Between a servo motor's stator housing and its rear shield lies a 19 mm long space for the winding's end and a circuit board. This part encloses that space and lines up its two neighbours.

Requirements, measured from the front joint face:
- Each neighbour enters with a pilot 83.96 mm across and 5.5 mm long, one from each side. Each pilot has an O-ring of 1 mm cord, which must not be cut on entry.
- The two pilots must share one axis.
- The potted winding inside is 78 mm across.
- Four M5 tie screws pass at x ±24, y ±38.8 and clamp with up to 30.4 kN in all.
- Room: 45 mm from the axis to the sides and below, 55 mm above.
- Up to 130 °C, IP54.
- 12,000 pieces a year.

At 12,000 a year a short ring with cored corners pays for a pressure die, in A380. Without cores the corners outside the round bore would be solid lumps, so each has a cored hole, tapering from 5 to 3.8 mm, as well as its tie hole. The outside has 1.5° of draft.

One 84 mm bore runs right through and is cut in a single pass. Both pilots therefore share its axis, with 0.04 mm of play. At each end the mouth widens by 0.35 mm per side over 1 mm, a slope of about 20° that presses the O-ring into its groove.

The ring is 89 mm wide at its rear. Draft brings the side wall down to 2.0 mm at the front, and to 1.6 mm in the mouth. The tie holes are drilled to 5.5 mm. Only 0.9 mm stays between them and the bore, and 0.5 mm in the mouths, which is the thinnest place; the clamping force runs through the thicker metal round the rest of each hole.

CAD program (build123d, mm):

```python
"""Intermediate ring."""

from functools import cache
from math import radians, sin, tan
from build123d import *

RING_AT = 130
REAR_AT = 149
RING_L = REAR_AT - RING_AT
STOCK = 0.5
DRAFT = 1.5
CORE_DRAFT = 1.7
FLANGE = 89
AXIS_H = FLANGE / 2
REGISTER_D = 84
RAMP_L = 1
RAMP_H = 0.35
TIE_X = 24
TIE_Y = 38.8
TIE_HOLE = 5.5
FULL_W, FULL_SIDE_R, FULL_RELIEF, FULL_RELIEF_R, EDGE_R = 89, 8, 5.5, 3, 1.5
RING_BAR_W, RING_SIDE_H, RING_TOP = 59.6, 61.6, 45.3
CORED_X, CORED_Y, CORED_D = 39.3, 24.3, 5  # the ring's heavy corners are cored out


def drop(length, angle):
    return length * tan(radians(angle))


TIES = [(i * TIE_X, j * TIE_Y) for i in (1, -1) for j in (1, -1)]
CORED = [(i * CORED_X, j * CORED_Y) for i in (1, -1) for j in (1, -1)]


def corner_arcs(points):
    """For each corner (u, v) or (u, v, radius): its point, or the start, middle and end of its rounding."""
    arcs = []
    for before, corner, after in zip(points[-1:] + points[:-1], points, points[1:] + points[:1]):
        tip = Vector(corner[:2])
        back, ahead = (Vector(before[:2]) - tip).normalized(), (Vector(after[:2]) - tip).normalized()
        half = radians(back.get_angle(ahead) / 2)
        arcs.append([tip + back * corner[2] / tan(half), tip + (back + ahead).normalized() * corner[2] * (1 / sin(half) - 1),
                     tip + ahead * corner[2] / tan(half)] if corner[2:] else [tip])
    return arcs


def outline(points, plane=Plane.XY):
    """A closed sketch through corners (u, v) or (u, v, radius)."""
    arcs = corner_arcs(points)
    with BuildSketch() as sketch:
        with BuildLine():
            for arc, following in zip(arcs, arcs[1:] + arcs[:1]):
                if len(arc) == 3:
                    ThreePointArc(*arc)
                Line(arc[-1], following[0])
        make_face()
    face = sketch.sketch.face()
    return plane * (face if face.normal_at().Z > 0 else -face)


def half_section(points):
    """The sketch of a round piece, from corners (r, z)."""
    return outline(points, Plane.XZ)


def inset(points, by):
    """The corners of an anticlockwise outline, moved inward."""
    moved = []
    for before, corner, after in zip(points[-1:] + points[:-1], points, points[1:] + points[:1]):
        tip = Vector(corner[:2])
        a, b = (way.normalized().rotate(Axis.Z, 90) for way in (tip - Vector(before[:2]), Vector(after[:2]) - tip))
        tip += (a + b) * by / (1 + a.dot(b))
        moved.append((tip.X, tip.Y, *corner[2:]))
    return moved


def drafted(points, start, end, angle):
    """The two sections of an outline that narrows by its draft from z = start to z = end."""
    return [outline(inset(points, drop(abs(z - start), angle)), Plane.XY.offset(z)) for z in (start, end)]


def both_sides(right):
    return right + [(-p[0], *p[1:]) for p in reversed(right)]


def register_cut(register, face, way, depth):
    """The joint face at z = face and the bore that takes a pilot; way is 1 if it opens to the back."""
    r = register / 2
    return half_section([(u, face + way * v) for u, v in [(0, -depth), (r, -depth), (r, -RAMP_L), (r + RAMP_H, 0), (FLANGE, 0), (FLANGE, 2), (0, 2)]])


def full_corners(bar_w, side_h, top):
    """The corners of the ring's cross-shaped outline; top gives those above the upper relief."""
    bar, side = bar_w / 2, side_h / 2
    relief = [(FULL_W / 2, side, FULL_SIDE_R), (bar + FULL_RELIEF, side, FULL_RELIEF_R), (bar, side + FULL_RELIEF, FULL_RELIEF_R)]
    return both_sides([(bar, -AXIS_H, EDGE_R)] + [(u, -v, r) for u, v, r in reversed(relief)] + relief + top)


@cache
def ring_casting():
    front, back, bore = -STOCK, RING_L + STOCK, REGISTER_D / 2 - STOCK
    corners = full_corners(RING_BAR_W, RING_SIDE_H, [(RING_BAR_W / 2, RING_TOP, EDGE_R)])
    with BuildPart() as casting:
        loft(drafted(corners, back, front, DRAFT), ruled=True)
        revolve(half_section([(0, front), (bore - drop(back - front, CORE_DRAFT), front), (bore, back), (0, back)]), Axis.Z, mode=Mode.SUBTRACT)
        with Locations([(x, y, RING_L / 2) for x, y in TIES + CORED]):
            Cone(CORED_D / 2 - drop(RING_L + 2 * STOCK, CORE_DRAFT), CORED_D / 2, RING_L + 2 * STOCK, mode=Mode.SUBTRACT)
    return casting.part


with BuildPart() as ring:
    add(ring_casting())
    for face, way in ((0, -1), (RING_L, 1)):  # one bore centres both neighbours
        revolve(register_cut(REGISTER_D, face, way, RING_L / 2), Axis.Z, mode=Mode.SUBTRACT)
    with Locations(TIES):
        Hole(TIE_HOLE / 2)

result = ring.part
```
